A ball screw turns inside a hollow push rod, held by bearings at one end only. This part steadies the other end, so that the screw does not whip at 3,000 rpm.

Datum: the shoulder near the screw's tip, 25 mm across. From there a ground journal of 14.9 mm runs 16.3 mm, up to a steel washer 20 mm across, which a locknut clamps against the journal's end. Around it is the rod's bore, 30 mm, steel and lightly greased. The rod slides over the part at up to 250 mm/s and does not turn. The space beyond the tip is closed, so the moving rod pumps air past this part.

The load is only the screw's weight and imbalance. Nobody can reach it without dismantling the cylinder. 600 pieces a year.

It slides on steel inside and outside and is rarely greased, so I use acetal, turned from rod.

The outside is 29.7 mm, 0.15 mm clear of the bore all round: close enough to catch the tip, loose enough not to drag. The bore is 15 mm on a 14.9 journal. I make it 16 long for a 16.3 journal, so the locknut tightens on steel and the plastic stays free. It can then stand still with the rod or turn with the screw, whichever rubs less.

For the pumped air there are three holes of 2.5 mm on a 24 mm circle. They clear the 20 mm washer. The shoulder covers part of each, so the gap round the outside carries air as well. Outside and bore have a 0.5 mm chamfer at both ends, which leads the part into the rod.

CAD program (FreeCAD, mm):

```python
"""Tip support."""

import math
import FreeCAD as App
import Part
from FreeCAD import Vector

edge = 0.5
tip_d = 15
support_d, support_l, support_air_d, support_air_pcd = 29.7, 16, 2.5, 24


def polar(radius, angle):
    return radius * math.cos(math.radians(angle)), radius * math.sin(math.radians(angle))


support_holes = [polar(support_air_pcd / 2, 120 * k) for k in range(3)]


def ring(outside, bore, height, break_edges=0.0):
    part = Part.makeCylinder(outside / 2, height)
    part = part.cut(Part.makeCylinder(bore / 2, height + 2, Vector(0, 0, -1)))
    if break_edges:
        part = part.makeChamfer(break_edges, [e for e in part.Edges if isinstance(e.Curve, Part.Circle)])
    return part


support = ring(support_d, tip_d, support_l, edge)
for x, y in support_holes:
    support = support.cut(Part.makeCylinder(support_air_d / 2, support_l + 2, Vector(x, y, -1)))

result = support
Part.show(result)
```
